This rod joins a millstone's crank peg to the hands of a bowing figure in a wooden automaton. The peg is upright, 3.5 x 2.5 mm, and circles 13 mm from the mill's axis. The hand pin carries a bush 3 mm across and 4 mm long between two stops; it is 68 mm from the mill's axis with the peg nearest the figure, when the rod lies almost level, and 39 mm with the peg farthest. There the rod tips 19 degrees over the stone's rim. It must turn, tip and slide on the peg and rock about 12 degrees each way on the bush. The load at motor stall is 3.1 N with the rod square to the crank. We build 20,000 a year.

With the peg nearest the figure, 68 - 13 gives 55 mm between centres. The rod is laser-cut from 2.5 mm plywood, whose crossed layers keep the narrow rings round the holes from splitting.

The eye's hole is 5.5 mm. Tipped 19 degrees, it still leaves 5.5 cos 19° - 2.5 sin 19° = 4.4 mm, just over the peg's 4.3 mm diagonal, so it doesn't bind. The eye is 13 mm across, with 3.75 mm of wood round the hole, and runs into the rod with 5 mm radii.

At the hands, a 4 mm hole on the 3 mm bush and a 2.5 mm thickness on its 4 mm length leave room to rock. The rod is 8 mm wide, so 2 mm remains on each side of that hole. The pull there is 3.1 N / 10 mm² = 0.3 MPa.

CAD program (CadQuery, mm):

```python
"""Push rod."""

import cadquery as cq

PLY = 2.5
ROD_L, ROD_W, EYE_D, EYE_HOLE, EYE_BLEND = 55, 8, 13, 5.5, 5
ROD_HOLE = 4  # lets the rod rock on the wrist bush

slot_l = ROD_L + ROD_W / 2

eye = cq.Workplane("XY").circle(EYE_D / 2).extrude(PLY)

rod = (
    cq.Workplane("XY")
    .center(slot_l / 2, 0)
    .slot2D(slot_l, ROD_W)
    .extrude(PLY)
    .union(eye)
    .edges("|Z")
    .edges("<X")
    .fillet(EYE_BLEND)
)

rod = (
    rod.faces(">Z")
    .workplane(origin=(0, 0, 0))
    .hole(EYE_HOLE)
    .faces(">Z")
    .workplane(origin=(ROD_L, 0, 0))
    .hole(ROD_HOLE)
)

result = rod
```
